A compound gear for a micro servo: it takes the motor's speed down and passes the motion on. It turns freely on a fixed steel pin, 0.6 mm across, and stands on a 1.6 mm boss whose top is Z 0.

On one side, at 3.9 mm, is the motor's acetal pinion: 9 teeth, module 0.15, profile shift +0.2, 1.73 mm across the tips, Z 0 to 1.65. On the other, at 4.0 mm, is an acetal wheel: 41 teeth, module 0.16, profile shift -0.7, 6.8 mm across the tips, Z 0.8 to 1.6. That wheel's shaft has a 1.0 mm collar at our gear's level. Pressure angle is 20 degrees.

The floor lies at Z -0.3, the motor's face at -0.15, and the recess round the pin is 7.1 mm across. The next gear on the pin rests on ours at Z 1.85; together they float 0.15 mm.

Expect 0.44 mN m and 7,000 rpm both ways, greased. Quantity: 500,000 yearly.

Both tooth counts follow from the centres: 2 x 3.9 / 0.15 - 9 = 43 for the wheel, and 2 x 4.0 / 0.16 - 41 = 9 for the pinion. The wheel is 6.68 mm across and passes the neighbour's collar by 0.16 mm.

Both mates are acetal, so this gear is moulded in PA6. Nylon is the weaker of the two, so the pinion has a shift of +0.45, which thickens its teeth. Its root is 1.09 mm across and leaves 0.23 mm round the 0.62 mm bore.

The wheel sees only 0.15 N, so a 0.5 mm face is enough. The pinion brings the height to 1.85 mm, where the next gear rests. A 2.6 mm shroud, 0.1 high, backs the feet of the pinion's teeth below the mating wheel.

The pin gate lies in a dimple 0.2 mm deep under the wheel, so its vestige stays off the floor.

The model, in CadQuery:

```python
"""First gear."""

import math
import cadquery as cq

SUNK = 1.25
RUN_PLAY = 0.02
SMALL_LEAD_IN = 0.08
BORE_LEAD_IN = 0.03
PRESSURE_ANGLE, ROOT_R = 20, 0.3  # the root's height is in modules
FIRST_WHEEL = (0.15, 43, -0.45, 1.2, 1.2)
FIRST_PINION = (0.16, 9, 0.45, 0.95, 1.55)
FIRST_FACE = 0.5
SECOND_FACE = 0.8
FIRST_GAP, SECOND_GAP, THIRD_GAP = 0.3, 0.3, 0.25  # under each compound wheel: its gate's vestige passes with all end play taken up
SHROUD_D = 2.6
FIRST_SHROUD = 0.1
GATE_AT, DIMPLE_D, DIMPLE_DEPTH = 1.6, 1.0, 0.2  # sunk gate under each compound wheel
PIN_D = 0.6
FIRST_Z = FIRST_GAP - SUNK
SECOND_Z = FIRST_Z + FIRST_FACE + SECOND_GAP
THIRD_Z = SECOND_Z + SECOND_FACE + THIRD_GAP


def polar(radius, degrees):
    return radius * math.cos(math.radians(degrees)), radius * math.sin(math.radians(degrees))


def teeth(module, count, shift, addendum, dedendum, turn=0.0):
    """An involute spur outline with rounded roots, and a tooth at the angle turn."""
    pressure = math.radians(PRESSURE_ANGLE)
    pitch_r = module * count / 2
    base_r = pitch_r * math.cos(pressure)
    root_r = pitch_r + module * (shift - dedendum)
    tip_r = pitch_r + module * (shift + addendum)
    form_r = max(base_r, root_r + module * ROOT_R)
    thickness = math.pi / 2 + 2 * shift * math.tan(pressure)

    def half(radius):
        roll = math.acos(min(base_r / radius, 1))
        return math.degrees(thickness / count + math.tan(pressure) - pressure - math.tan(roll) + roll)

    flank = [form_r + (tip_r - form_r) * share for share in (0, 0.15, 0.5, 1)]
    step = 360 / count
    outline = cq.Workplane("XY").moveTo(*polar(form_r, turn - half(form_r)))
    for mid in (turn + k * step for k in range(count)):
        outline = (
            outline
            .spline([polar(r, mid - half(r)) for r in flank[1:]], includeCurrent=True)
            .threePointArc(polar(tip_r, mid), polar(tip_r, mid + half(tip_r)))
            .spline([polar(r, mid + half(r)) for r in flank[-2::-1]], includeCurrent=True)
            .threePointArc(polar(root_r, mid + step / 2), polar(form_r, mid + step - half(form_r)))
        )
    return outline.close()


def gap_ahead(wheel):
    """The outline of a wheel with a gap between two teeth toward +X."""
    return teeth(*wheel, 180 / wheel[1])


def bore_up(diameter, depth, lead_in):
    """A hole that runs up from the origin, with a chamfered mouth."""
    r = diameter / 2
    return (
        cq.Workplane("XZ")
        .polyline([(0, 0), (r + lead_in, 0), (r, lead_in), (r, depth), (0, depth)])
        .close()
        .revolve(360, (0, 0, 0), (0, 1, 0))
    )


wheel = gap_ahead(FIRST_WHEEL)
face = FIRST_FACE
pinion = teeth(*FIRST_PINION, 180)
height = THIRD_Z - FIRST_Z
shaft = PIN_D
dimple = DIMPLE_DEPTH
shroud = FIRST_SHROUD

gate = cq.Workplane(
    obj=cq.Solid.makeCone(DIMPLE_D / 2, DIMPLE_D / 2 - SMALL_LEAD_IN, dimple, pnt=cq.Vector(GATE_AT, 0, 0))
)

result = (
    wheel.extrude(face)
    .union(pinion.extrude(height))
    .union(cq.Workplane("XY").circle(SHROUD_D / 2).extrude(face + shroud))
    .cut(bore_up(shaft + RUN_PLAY, height, BORE_LEAD_IN))
    .cut(gate)
)
```
